An encoder board has to be carried behind a hot motor end plate, true to the shaft. The plate reaches about 110 °C; the board should stay near 90 °C. Datum: the plate's rear face and the shaft axis.

- The plate has a round pilot, 40.4 mm across, that stands 3.2 mm behind the datum. Three M3 threads lie at 23.7 mm radius, at 60, 180 and 300°.
- The board is 56 mm across. Its front face lies 11.5 mm behind the datum. It has clearance holes over the three threads, and two 2.0 mm locating holes at 23.7 mm radius, at 45 and 195°. Its socket and plug stand on the front face, toward the plate: 4.3 mm high and 8.3 mm wide, at 270°, from 20 to 27.5 mm off the axis.
- The same three screws hold board and carrier.
- A magnet hub, 13 mm across, turns in the middle.

The board carries only its own weight and a thin plug. 20,000 a year.

The part must be stiff at 110 °C, hold its size and conduct little heat. Bakelite does all three and does not creep under the screws as a thermoplastic might. It is compression moulded, parted at the face that lies on the plate.

- A ring with a 40.5 mm bore slips over the pilot with 0.1 mm of play and centres the part. It is 3 mm thick and 6 mm high.
- Three posts, 6.6 mm across, lift the board 11.5 mm off the plate. Air fills the rest, so little heat crosses the plastic; the steel screws conduct more than the posts do.
- Two thinner posts end in 1.9 mm pegs, 2 mm long. They, and not the loose screw holes, place the sensor over the axis. They stand 150° apart, so the board cannot be fitted turned by a screw's pitch.

The model, in FreeCAD:

```python
"""Encoder seat. z runs along the shaft's axis: the plate's rear face, the datum, lies at z = 18.5, and the board's front face behind it at z = 7."""

import math
import FreeCAD as App
import Part
from FreeCAD import Vector

SHIELD_Z = 18.5
ENCODER_Z = 7
ENCODER_SCREW_R = 23.7
SEAT_BORE = 40.5
SEAT_RING_H = 6
SEAT_PEG = (1.9, 2)
SEAT_PEG_ANGLES = (45, 195)


def turned(point, degrees):
    c, s = math.cos(math.radians(degrees)), math.sin(math.radians(degrees))
    return (point[0] * c - point[1] * s, point[0] * s + point[1] * c)


def revolved(*points):
    """Revolve an outline of (radius, z) about z."""
    outline = [Vector(r, 0, z) for r, z in points]
    face = Part.Face(Part.makePolygon(outline + outline[:1]))
    return face.revolve(Vector(0, 0, 0), Vector(0, 0, 1), 360)


ENCODER_SCREWS = [turned((ENCODER_SCREW_R, 0), a) for a in (60, 180, 300)]
SEAT_PEGS = [turned((ENCODER_SCREW_R, 0), a) for a in SEAT_PEG_ANGLES]

height = SHIELD_Z - ENCODER_Z
draft = height * math.tan(math.radians(1))

ring = revolved((SEAT_BORE / 2, SHIELD_Z - 3), (SEAT_BORE / 2, SHIELD_Z), (SEAT_BORE / 2 + 3, SHIELD_Z), (SEAT_BORE / 2 + 2.8, SHIELD_Z - SEAT_RING_H), (SEAT_BORE / 2 + 0.15, SHIELD_Z - SEAT_RING_H))

posts = []
for x, y in ENCODER_SCREWS:
    posts.append(Part.makeCone(3.3 - draft, 3.3, height, Vector(x, y, ENCODER_Z)))
for x, y in SEAT_PEGS:
    posts.append(Part.makeCone(1.6 - draft, 1.6, height, Vector(x, y, ENCODER_Z)))
    peg = revolved((0, 0), (SEAT_PEG[0] / 2, 0), (SEAT_PEG[0] / 2, 0.3 - SEAT_PEG[1]), (SEAT_PEG[0] / 2 - 0.3, -SEAT_PEG[1]), (0, -SEAT_PEG[1]))
    posts.append(peg.translated(Vector(x, y, ENCODER_Z)))
seat = ring.multiFuse(posts).removeSplitter()

for x, y in ENCODER_SCREWS:
    seat = seat.cut(Part.makeCone(1.65, 1.85, height, Vector(x, y, ENCODER_Z)))

result = seat.removeSplitter()
Part.show(result)
```
